- Job: a low cross member of an underwater vehicle's frame. It carries the cradles of four heavy pressure cases. Two a year.
- Datum: centre of the top face, x across the vehicle.
- Ends: welded to end plates, 96 mm along the vehicle and 72 mm high, whose inner faces lie at x = ±645.
- Top: a 15 mm keel plate is welded on at x = 0. M10 studs stand at x = ±280 on the centreline and hold the cradles down. On one of the two beams a 120 mm wide post is also welded on top, centred at x = 435.
- Load: 3.9 kN down at each stud position in a hard lift.
- Room: the top face is 120 mm above the ground the vehicle stands on; keep at least 40 mm clear below.
- Sea water to 2,500 m. Air must escape on the way down and water must drain on deck.

A closed tube would have to resist 25 MPa, so this one floods. I saw it from 80 x 60 mm box section in 6061-T6, 1,290 mm long, and drill it; two pieces justify nothing more.

The wall is 10 mm because the studs screw straight into the roof, and that gives M10 a full diameter of thread. Ignoring the keel's help, bending at a stud is 3.9 kN x 365 mm = 1,424 N m. With the stud hole taken out, the section modulus is about 33,900 mm³, so the stress is 42 MPa, well below even weld-softened 6061.

Water enters by two 14 mm holes in the floor at x = ±560. Air leaves by 9 mm holes through both side walls at x = ±580, set right under the roof so that almost no air stays trapped. They are in the sides because the top can be covered by whatever is mounted there. The 60 mm height leaves 60 mm to the ground.

The part in CadQuery (millimetres):

```python
"""Cradle beam. The origin is the middle of the section, 30 mm under the brief's datum on the top face."""

import cadquery as cq

HALF = 665
BEAM_W = 80
BEAM_H = 60
BEAM_WALL = 10
END_T = 20
BEAM_L = 2 * (HALF - END_T)
VENT_D, VENT_X, VENT_Z = 9, 580, BEAM_H / 2 - BEAM_WALL - 5  # right under a beam's roof, at both ends
CRADLE_X = 280


def box_tube(length, w, h, wall, r):
    """A hollow section along x, about the origin."""
    bore = cq.Workplane("XY").box(length, w - 2 * wall, h - 2 * wall)
    return cq.Workplane("XY").box(length, w, h).edges("|X").fillet(r).cut(bore)


CRADLE_HOLES = [(s * CRADLE_X, 0) for s in (-1, 1)]

floor_holes = (
    cq.Workplane("XY")
    .workplane(offset=-BEAM_H / 2)
    .pushPoints([(x, 0) for x in (-560, 560)])
    .circle(14 / 2)
    .extrude(BEAM_WALL)
)
vents = (
    cq.Workplane("XZ")
    .pushPoints([(s * VENT_X, VENT_Z) for s in (-1, 1)])
    .circle(VENT_D / 2)
    .extrude(BEAM_W / 2, both=True)
)
cradle_holes = (
    cq.Workplane("XY")
    .workplane(offset=BEAM_H / 2 - BEAM_WALL)
    .pushPoints(CRADLE_HOLES)
    .circle(10 / 2)
    .extrude(BEAM_WALL)
)

beam = (
    box_tube(BEAM_L, BEAM_W, BEAM_H, BEAM_WALL, 4)
    .cut(floor_holes)
    .cut(vents)
    .cut(cradle_holes)
)

result = beam
```
